- Job: the sole of a two-legged robot. At each step one foot carries the whole robot, while a servo turns it up to 45 degrees either way.
- Datum: the servo's vertical axis, at the underside of its four-armed horn. The floor is 5 mm below.
- Horn: 2 mm thick, a 1.7 mm hole in each arm at radius 12.5. In the middle a screw head, 5 mm across, stands 2.1 mm down and must be reachable from below.
- Load: 3.6 N, landing up to 26 mm from the axis toward the other foot.
- The other foot's axis is 95 mm away, and the two must never touch.
- Three foam toes, discs 20 mm across and 2 mm thick, are glued on top at the front edge. Their centres lie 38 mm from the axis, one straight ahead and one 32 degrees to each side, so they reach out to 48 mm.
- Smooth indoor floors. Low mass matters, since the foot is lifted at every step.
- Two a year.

The load lands 26 mm off the axis, so the sole must reach well past that at every angle of turn. A disc does so: 76 mm across leaves 12 mm in hand and keeps the soles 19 mm apart however they turn. The toes come much closer. With both feet turned in by 45 degrees, the inner toes stand 77 degrees off straight ahead, and 95 - 2 x 38 x sin 77° - 20 leaves 0.9 mm between them. They clear, but 4 degrees more on both feet would make them touch, so the controller must hold the turn to 45 degrees.

I rout it from 5 mm black PVC, sole up, in one set-up. A ring recess 3 mm deep, between 34 and 66 mm diameter, takes out about 10 g, a third of the plain disc. The 2 mm floor left there is strong enough: 3.6 N at the outer edge bends it with some 76 N mm at the boss, and even a 20 mm wide strip sees under 6 MPa.

The 34 mm boss keeps the full thickness where the screws hold. Four 1.7 mm pilot holes at radius 12.5 take 2.2 mm tapping screws, driven down through the horn and 4.5 mm into the sole, so they stop short of the floor. The horn's own four holes at that radius are first opened from 1.7 to 2.4 mm, so that the screws bite in the sole alone and draw it up tight. A 6 mm centre hole clears the screw head and lets a driver in from below.

CAD program (FreeCAD, mm):

```python
"""Foot. Sole up."""

import FreeCAD as App
import Part
from FreeCAD import Vector

THICK_SHEET = 5
HORN_HOLES = (9.5, 12.5, 15.5)
FOOT_D, FOOT_BORE = 76, 6
FOOT_SCREW_R, FOOT_PILOT = HORN_HOLES[1], 1.7
SOLE_BOSS, SOLE_RIM, SOLE_RECESS = 34, 5, 3  # the recess lightens the foot and makes it grip at its rim

FOOT_HOLES = [(FOOT_SCREW_R, 0), (0, FOOT_SCREW_R), (-FOOT_SCREW_R, 0), (0, -FOOT_SCREW_R)]

foot = Part.makeCylinder(FOOT_D / 2, THICK_SHEET)

floor = Vector(0, 0, THICK_SHEET - SOLE_RECESS)
recess = Part.makeCylinder(FOOT_D / 2 - SOLE_RIM, SOLE_RECESS + 1, floor)
recess = recess.cut(Part.makeCylinder(SOLE_BOSS / 2, SOLE_RECESS + 1, floor))
foot = foot.cut(recess)

holes = [Part.makeCylinder(FOOT_BORE / 2, THICK_SHEET + 2, Vector(0, 0, -1))]  # reaches the horn's screw
for x, y in FOOT_HOLES:
    holes.append(Part.makeCylinder(FOOT_PILOT / 2, THICK_SHEET + 2, Vector(x, y, -1)))
foot = foot.cut(holes)

result = foot
Part.show(result)
```
